- Side cover of a small robot vehicle. It hides the frame between two end corners.
- Datum: floor z = 0; vehicle centre x = y = 0.
- It lies on a deck at z = 408.5 that ends at y = 198. Fixings are M5 at x = ±130 and ±360, y = 181, under a clamping rail.
- The corners start at x = -410.3 and 404.3. Their outline is level at z = 410.02 to y = 238, falls at 45° to y = 268, and then drops to z = 347. The cover must run flush with it.
- Wheels of 310 mm stand at x = ±272, y = 225 to 287; the front one, at x = -272, can rise 15 mm.
- A step pocket opens through the cover from y = 205 down the slope to z = 383.5. Its mouth reaches x = ±122 at y = 205, ±138 at y = 238 and ±119 at the bottom.
- A battery door, x = ±97 and up to z = 296, slides out underneath.
- Hands lean on it; nobody stands on it.
- 50 a year.

Two folds of 45° make the whole outline, so one piece of 1.52 mm DC01 sheet does it, laser-cut, folded and powder coated. Before the coat, every cut edge that a hand meets is ground to a break of 0.4 mm; the program draws them square. At 50 a year no press tool would pay.

The top flange runs in to y = 168, which gives the rail 30 mm of deck to clamp it on. Four 5.5 mm holes take the screws.

Over the wheels the edge stays at z = 347. That is 37 mm above a tyre at rest and 22 mm above a raised one. Between the wheels a skirt drops to z = 299, to hide as much of the frame as the battery door allows; the door passes 3 mm beneath. The skirt's ends slope from x = ±154 to ±120.

The pocket's window crosses the upper fold but ends 3.5 mm above the lower one, so that fold stays whole and stiffens the strip below the window. But the window's lower edge is then only 4.5 mm from the bend line, and the usual 12 mm V-die bears 6 mm from it: with the window cut out first, 238 mm of edge would sink into the die and come out wavy. So the laser cuts only the window's other edges and marks this one, which holds the blank in until both folds are made; then the blank is cut off along the mark and the edge dressed. Small tabs wouldn't do: a quarter of the fold's moment passes through that edge, and 2 mm of tab in every 25 mm, 8% of its length, would yield first. The program draws the finished cover, with the blank gone; in the laser's flat pattern this edge is a marking line, not a cut.

CAD program (OpenSCAD, mm):

```openscad
// Right shell.

$fn = 96;
eps = 0.01;

CLEAR_5 = 5.5;
DECK_TOP = 408.5;
SHEET_T = 1.52;
SHELL_TOP = DECK_TOP + SHEET_T;
SHELL_X = [-410, 404];
SHELL_END = 440;
SHELL_IN = 168;
SHELL_SHOULDER = 238;
SHELL_Y = 268;
SHELL_LOW = 347;
SKIRT_LOW = 299;
SHELL_BELT = SHELL_TOP - (SHELL_Y - SHELL_SHOULDER);
SKIRT_X = [154, 120];
RECESS_X = [122, 138, 119];  // back, shoulder, lip
RECESS_BACK = 205;
RECESS_FLOOR = 383.5;  // the floor stops short of the lower fold
RAIL_SCREWS = [-360, -130, 130, 360];
RAIL_SCREW_Y = 181;

FACET = tan(22.5);  // how far a 45 degree fold's inner corner lies in, for each mm of thickness

function arc(centre, r, from, to, steps = 12) =
    [for (i = [0:steps]) let (a = from + (to - from) * i / steps) centre + r * [cos(a), sin(a)]];

// The shell's section (y, z), with both folds rounded about common centres.
module shell_section() {
    t = SHEET_T;
    inset = 2 * t;
    upper = [SHELL_SHOULDER - FACET * inset, SHELL_TOP - inset];
    lower = [SHELL_Y - inset, SHELL_BELT - FACET * inset];
    polygon(concat(
        [[SHELL_IN, SHELL_TOP]],
        arc(upper, 2 * t, 90, 45),
        arc(lower, 2 * t, 45, 0),
        [[SHELL_Y, SKIRT_LOW], [SHELL_Y - t, SKIRT_LOW]],
        arc(lower, t, 0, 45),
        arc(upper, t, 45, 90),
        [[SHELL_IN, DECK_TOP]]
    ));
}

// A window symmetric about x = 0, cut to both sides of its plane.
module window(half) {
    linear_extrude(6 * SHEET_T, center = true)
        polygon(concat(half, [for (i = [len(half) - 1:-1:0]) [-half[i][0], half[i][1]]]));
}

module right_shell() {
    back = RECESS_X[0];
    shoulder = RECESS_X[1];
    lip = RECESS_X[2];
    slope = (SHELL_TOP - RECESS_FLOOR) * sqrt(2);

    difference() {
        translate([SHELL_X[0], 0, 0])
            rotate([90, 0, 90])
                linear_extrude(SHELL_X[1] - SHELL_X[0])
                    shell_section();

        for (way = [-1, 1])
            translate([0, SHELL_Y + eps, 0])
                rotate([90, 0, 0])
                    linear_extrude(SHELL_Y + eps)
                        polygon([
                            [way * SKIRT_X[0], SHELL_LOW],
                            [way * SKIRT_X[1], SKIRT_LOW],
                            [way * SKIRT_X[1], SKIRT_LOW - eps],
                            [way * SHELL_END, SKIRT_LOW - eps],
                            [way * SHELL_END, SHELL_LOW]
                        ]);

        // The recess's window runs through the upper fold, square to each face.
        // Its lower edge is only marked in the flat, and is cut once both folds are made.
        translate([0, 0, SHELL_TOP])
            window([[back, RECESS_BACK], [shoulder, SHELL_SHOULDER - 4.5], [shoulder, SHELL_SHOULDER + 2]]);
        translate([0, SHELL_SHOULDER, SHELL_TOP])
            rotate([-45, 0, 0])
                window([[shoulder, -2], [shoulder, 4.5], [lip, slope]]);

        for (x = RAIL_SCREWS)
            translate([x, RAIL_SCREW_Y, DECK_TOP - eps])
                cylinder(d = CLEAR_5, h = SHEET_T + 2 * eps);
    }
}

right_shell();
```
